Covers the motors and belts on a SCARA robot's outer arm; 200 a year. It must lift off with all cables connected. Datum: elbow axis on the arm's underside, x to the tool shaft at 250, mm.

- Stands on a ledge at z 10, outlined by radius 66 at the elbow, 55 at the shaft, and tangents
- Rim inside, 4.5 from that outline, up to z 29; three pads a side, 2.7 from it, with M3 threads at z 16, at 15, 123 and 231 along the flank
- Motors and their plugs to x 156, z 208; port plate 102 wide, to x 160, z 300, with a 61 dia boss at the elbow and a 74 x 60 boss at x 100, both up to z 311
- Nut housing 54 dia at the shaft, to z 88; a 34 dia collar, 38 over its screw's head, moves above it
- A 43 mm hose enters the elbow boss from above, through a gland 58 across its corners and up to z 351; a separate strip 49 wide closes the back
- The tool's cable and air tubes run from the boss at x 100 over the front and down the shaft's 11 mm bore

A hollow body about 370 mm long and 300 high, needed 200 times a year, is too few for an injection mould. Rotational moulding in PA6 makes it in one piece, as a shut body. Its floor and openings are then milled away.

The tall part covers motors and ports. In front it drops to a nose at z 93, just over the nut housing, with the front leaning back 9.5°. Walls are 3 mm with half a degree of draft.

Moulded walls vary, so the skirt is milled inside to 2.5 mm. It clears the rim by 2 mm and meets it only at the screw pads, with 0.2 mm of play. The M3 screws go through 4.5 mm holes.

A 50 mm slot down the back lets the hose pass while the hood rises. The top is open round both bosses with 1 mm of gap, and a 42 mm hole in the nose passes the collar.

The tool's lines run from the ports into the shaft. A closed front between the port opening and the nose hole would lie under them, and they would have to be unplugged before the hood comes off. So a 12 mm slot is milled from the port opening down the middle of the front to the nose hole; what fits the shaft's 11 mm bore passes it. The hood's two sides stay joined round the nose, and by a 30 mm bridge between the openings for the bosses. The slot stays open toward the belts, so the robot's guard has to keep fingers out while it runs.

The part in build123d (millimetres):

```python
"""Hood."""

import math
from functools import cache
from build123d import *

OUTER_LINK = 250
POCKET_R = 9
REAR_R = 66
NOSE_R = 55
LEDGE = 10
RIM_Z = 29
HOOD_GAP = 1.5
HOOD_SKIRT_T = 2.5
HOOD_TOP, NOSE_TOP, FRONT_X, FRONT_LEAN, HOOD_EDGE_R, VALLEY_R = 309, 93, 216, 9.5, 14, 8
HOOD_WALL = 3
HOOD_DRAFT = 0.5
HOOD_HOLE_D = 4.5
HOOD_SCREWS_X, HOOD_SCREW_Z = (15, 123, 231), 16
NOSE_HOLE_D, GLAND_BOSS_D, PORT_BOSS_X, PORT_BOSS, BOSS_GAP = 42, 61, 100, (74, 60), 1
BACK_W = 50
LINE_SLOT_W = 12  # passes whatever fits the shaft's 11 mm bore
FLIP = Rot(180, 0, 0)


def tan(degrees):
    return math.tan(math.radians(degrees))


def polar(r, degrees):
    return r * math.cos(math.radians(degrees)), r * math.sin(math.radians(degrees))


def at(z, points=((0, 0),), up=True):
    """Places on the level z whose own z points out of the work."""
    return [Pos(x, y, z) * (Location() if up else FLIP) for x, y in points]


def facing(point, way):
    return Plane(point, z_dir=way).location


def chamfered(profile):
    """A profile of (diameter, z) or (diameter, z, chamfer), with its chamfers drawn."""
    points = []
    for k, (d, z, *size) in enumerate(profile):
        for other in (profile[k - 1], profile[(k + 1) % len(profile)]) if size else ():
            way = Vector((other[0] - d) / 2, other[1] - z).normalized() * size[0]
            points.append((d + 2 * way.X, z + way.Y))
        if not size:
            points.append((d, z))
    return points


def turned(profile):
    with BuildPart() as p:
        with BuildSketch(Plane.XZ):
            Polygon(*[(d / 2, z) for d, z in chamfered(profile)], align=None)
        revolve(axis=Axis.Z)
    return p.part


def bore(d, depth, lead_in=0):
    """A flat-bottomed hole, down from each place."""
    mouth = [(d + 2 * lead_in, 0), (d, -lead_in)] if lead_in else [(d, 0)]
    add(turned([(0, 0), *mouth, (d, -depth), (0, -depth)]), mode=Mode.SUBTRACT)


def belt_outline(r0, r1, apart):
    """Two circles on the x axis and the tangents between them."""
    side = 90 - math.degrees(math.asin((r0 - r1) / apart))
    with BuildSketch() as s:
        with BuildLine():
            first = CenterArc((0, 0), r0, side, 360 - 2 * side)
            second = CenterArc((apart, 0), r1, -side, 2 * side)
            Line(first @ 1, second @ 0)
            Line(second @ 1, first @ 0)
        make_face()
    return s.sketch


TAPER = math.degrees(math.asin((REAR_R - NOSE_R) / OUTER_LINK))


def on_quill(points):
    return [(OUTER_LINK + x, y) for x, y in points]


def outer_outline(inset=0.0):
    return belt_outline(REAR_R - inset, NOSE_R - inset, OUTER_LINK)


def flank(x, side, inset, z):
    """A place on the side of the outer arm, x along that side; its z points outward."""
    normal = Vector(*polar(1, side * (90 - TAPER)))
    along = Vector(*polar(1, -side * TAPER))
    return facing(normal * (REAR_R - inset) + along * x + Vector(0, 0, z), normal)


def hood_screws(inset):
    return [flank(x, side, inset, HOOD_SCREW_Z) for side in (-1, 1) for x in HOOD_SCREWS_X]


@cache
def hood_body(inset):
    """The hood's outside, or with an inset the room under it."""
    top, nose, edge_r = HOOD_TOP - inset, NOSE_TOP - inset, HOOD_EDGE_R - inset
    plan = outer_outline(inset).moved(Pos(0, 0, LEDGE))
    front = Plane((FRONT_X, 0, NOSE_TOP), z_dir=(-1, 0, -tan(FRONT_LEAN))).offset(inset)
    with BuildPart() as low:
        extrude(plan, amount=nose - LEDGE, taper=HOOD_DRAFT)
        fillet(low.edges().group_by(Axis.Z)[-1], edge_r)
    with BuildPart() as p:
        extrude(plan, amount=top - LEDGE, taper=HOOD_DRAFT)
        split(bisect_by=front)
        fillet([e for e in p.edges() if e.center().Z > top - 1 or e.center().Z > nose and e.center().X > FRONT_X / 2], edge_r)
        add(low.part)
        valley = [e for e in p.edges() if 0 < FRONT_X + 1 - e.center().X < HOOD_EDGE_R and abs(e.center().Z - nose) < edge_r / 2]
        fillet(valley, VALLEY_R + inset)
    return p.part


def port_bosses(gap=0.0):
    with BuildSketch() as s:
        Circle(GLAND_BOSS_D / 2 + gap)
        with Locations((PORT_BOSS_X, 0)):
            RectangleRounded(PORT_BOSS[0] + 2 * gap, PORT_BOSS[1] + 2 * gap, POCKET_R + gap)
    return s.sketch


@cache
def make_hood():
    """Lifts off the wired robot, over collar, ports and gland, while the hose passes through the slot in its back and the tool's lines through the one in its front. Its skirt is milled inside, where it goes over the rim."""
    with BuildPart() as p:
        add(hood_body(0))
        add(hood_body(HOOD_WALL), mode=Mode.SUBTRACT)
        extrude(outer_outline(HOOD_SKIRT_T), amount=RIM_Z + HOOD_GAP, dir=(0, 0, 1), mode=Mode.SUBTRACT)
        extrude(port_bosses(BOSS_GAP).moved(Pos(0, 0, HOOD_TOP)), amount=-2 * HOOD_WALL, mode=Mode.SUBTRACT)
        Box(2 * REAR_R, BACK_W, HOOD_TOP, align=(Align.MAX, Align.CENTER, Align.MIN), mode=Mode.SUBTRACT)
        with Locations((PORT_BOSS_X, 0, NOSE_TOP - 2 * HOOD_WALL)):  # the tool's lines, from the port opening to the nose hole
            Box(OUTER_LINK - PORT_BOSS_X, LINE_SLOT_W, HOOD_TOP, align=(Align.MIN, Align.CENTER, Align.MIN), mode=Mode.SUBTRACT)
        with Locations(at(NOSE_TOP, on_quill([(0, 0)]))):
            bore(NOSE_HOLE_D, 2 * HOOD_WALL)
        with Locations(hood_screws(0)):
            bore(HOOD_HOLE_D, 2 * HOOD_WALL)
    return p.part


result = make_hood()
```
